Three identical cams on one axis work the contacts of a two-pole changeover switch with settings at 0, 45 and 90° clockwise. At 300,000 a year, one design must serve all three, and wrong timing must be impossible to assemble.

Each cam moves two followers, left and right of the axis, at the same moment. Their noses are 3.6 mm wide; the left one runs 2.5 mm behind the cam's middle, the right one 2.5 mm ahead. A nose stands 6.2 mm from the axis with its contact closed, and 0.7 mm nearer when the contacts are worn. Open contacts need 1.8 mm of lift. Halfway between settings all contacts must be open.

Cams follow at 10 mm pitch in a 16.8 mm bore. The hub in front drives the first through two opposite dogs, 70° wide and 11.4 mm across, on a 6.2 mm spigot 3.5 mm long. They stand 67.5° anticlockwise from the first cam's closing line, seen from the front. A 3.5 mm screw passes through all. Springs press each follower with up to 6.6 N; end stops elsewhere take the hand's overload.

Both poles must switch together, so the cam has two opposite notches in a 16 mm disc. The full radius of 8 mm gives 6.2 + 1.8 mm, which holds a contact open. The notch floor lies at 5.5 mm, 0.7 mm below a new contact's follower, so the spring alone closes the contact and takes up wear.

The flank rises from 10° to 38° off the notch's middle. It is finished 7° before the next setting. At 22.5° the radius is about 7.2 mm, so the contacts on both sides of the change are open by about 1 mm. The flank pushes a follower out positively, also when its contact sticks.

The body is 10 mm thick and covers both followers' tracks. Its front has a socket for the hub's dogs. Its rear carries the same dogs 45° further anticlockwise, so each following cam plugs in one setting later and in no wrong position.

Injection-moulded, flame-retardant polyamide insulates between the poles and forms profile and coupling together. The 3.8 mm bore clears the screw.

The part in CadQuery (millimetres):

```python
"""Cam. Two opposite notches close both poles together. Seen from the front (+Z), its dogs stand one position anticlockwise from its socket, so the next cam fits only in time."""

from math import cos, radians, sin, tan
import cadquery as cq

DRAFT = 0.5
FIT = 0.05
SIDES = (-1, 1)
INDEX = 45
PITCH = 10
CAM_R, LIFT, WEAR, DWELL, FLANK, MID_FLANK_R, CAM_BORE = 8, 1.8, 0.7, 10, 38, 7.3, 3.8
DOG_R, DOG_HUB, DOG_L, DOG_ARC, DOG_AT = 5.7, 6.2, 3.5, 70, 90 - INDEX / 2


def polar(radius, angle):
    return radius * cos(radians(angle)), radius * sin(radians(angle))


def dogs(turn=0, play=0):
    """The coupling's section: two opposite wings on a round spigot."""
    section = cq.Sketch()
    for at in (DOG_AT + turn, DOG_AT + turn + 180):
        apex = polar(-2 * play, at)
        section = section.polygon(
            [apex, polar(2 * DOG_R, at - DOG_ARC / 2), polar(2 * DOG_R, at + DOG_ARC / 2), apex]
        )
    return (
        section.circle(DOG_R + play, mode="i")
        .circle(DOG_HUB / 2 + play)
        .clean()
        .vertices()
        .filter(lambda v: abs(v.Center().y) > 0.01)
        .fillet(0.3)
        .reset()
    )


floor = CAM_R - LIFT - WEAR
foot = (floor, floor * tan(radians(DWELL)))
mid_flank = (DWELL + FLANK) / 2

cam = (
    cq.Workplane("XY")
    .moveTo(*foot)
    .threePointArc(polar(MID_FLANK_R, mid_flank), polar(CAM_R, FLANK))
    .threePointArc((0, CAM_R), polar(CAM_R, 180 - FLANK))
    .threePointArc(polar(MID_FLANK_R, 180 - mid_flank), (-foot[0], foot[1]))
    .lineTo(-foot[0], -foot[1])
    .threePointArc(polar(MID_FLANK_R, 180 + mid_flank), polar(CAM_R, 180 + FLANK))
    .threePointArc((0, -CAM_R), polar(CAM_R, -FLANK))
    .threePointArc(polar(MID_FLANK_R, -mid_flank), (foot[0], -foot[1]))
    .close()
    .extrude(PITCH / 2, taper=DRAFT)
    .mirror("XY", union=True)
)

coupling = (
    cq.Workplane("XY")
    .placeSketch(dogs(INDEX))
    .extrude(DOG_L, taper=2 * DRAFT)
    .mirror("XY")
    .translate((0, 0, -PITCH / 2))
)

# socket, and coring in the lobes
socket = (
    cq.Workplane("XY")
    .placeSketch(
        dogs(play=FIT)
        .push([polar(side * (CAM_R - 2.7), 180 - INDEX) for side in SIDES])
        .circle(2.4 / 2)
        .reset()
    )
    .extrude(2 * DOG_L, taper=2 * DRAFT)
    .mirror("XY")
    .translate((0, 0, PITCH / 2))
)

result = (
    cam.union(coupling)
    .cut(socket)
    .faces(">Z")
    .workplane(origin=(0, 0, 0))
    .hole(CAM_BORE)
)
```
